A pool robot runs on four soft treads that must grip wet tile and wipe it. Each turns with a tapered plastic tube, 48.5 to 51.6 mm across, with four low ribs along it. The tube has 145.8 mm free between a flange of 62 mm at one end and one of 64 mm at the other. The axle is to run 46 mm above the floor, and the nearest fixed wall is 49 mm from the axle's centre. Beside the tread, 5.5 mm inside the larger flange, a fixed plate comes within 43 mm of that centre. Beyond the larger flange a wheel, 78 mm across its lugs, turns with the tube. In water a tread carries about 4 N, and out of water up to 50 N while the machine drains. Dealers replace worn treads by hand. Production takes 80,000 a year.

Grip on wet tile at only 4 N calls for a tread that is soft and absorbs the water film. PVA foam does both, and it stretches when wet, so a dealer can pull it on without glue.

The axle height fixes the outside at 92 mm, which leaves 3 mm to the wall before the sleeve is stretched. The bore is 48 mm, smaller than the tube everywhere, so the sleeve is stretched by 1 to 8 % and presses on the ribs that drive it. Stretching also adds about 1 mm to its outer radius at the tube's thick end, so 2 mm remain to the wall. The foam is 22 mm thick, of which 7 mm can give and wear before the wheel reaches the floor. A length of 133 mm ends 6 mm from the smaller flange and 7 mm from the larger one, which keeps the foam 1.5 mm off the plate.

The shape is a plain tube, so it is sawn to length from stock and needs no mould. PVA foam shrinks and hardens as it dries, so all sizes are those of wet foam, and the stock is cut wet. Cut dry to these sizes, the sleeve would swell by several per cent in the pool and rub on the plate.

CAD program (build123d, mm):

```python
"""Roller sleeve. PVA foam, pulled onto the tube when wet. The sizes are those of wet foam, not yet stretched.

z runs along the axle from the machine's middle: the smaller flange's face lies at 5.7, the plate's at 146 and the larger flange's at 151.5.
"""

import math
from build123d import *

DRAFT = 1
ROLLER_Y, ROLLER_D, ROLLER_BORE = (11.5, 144.5), 92, 48


def tan(degrees):
    return math.tan(math.radians(degrees))


class Peg(BasePartObject):
    """A drafted pin, boss or hole along z: d across at start, narrower toward end."""

    def __init__(self, d, start, end, draft=DRAFT, mode=Mode.ADD):
        height = abs(end - start)
        plane = Plane((0, 0, start), x_dir=(1, 0, 0), z_dir=(0, 0, end - start))
        super().__init__(Solid.make_cone(d / 2, d / 2 - height * tan(draft), height, plane) if draft else Solid.make_cylinder(d / 2, height, plane), mode=mode)


with BuildPart() as sleeve:
    Peg(ROLLER_D, *ROLLER_Y, 0)
    Peg(ROLLER_BORE, *ROLLER_Y, 0, Mode.SUBTRACT)

result = sleeve.part
```
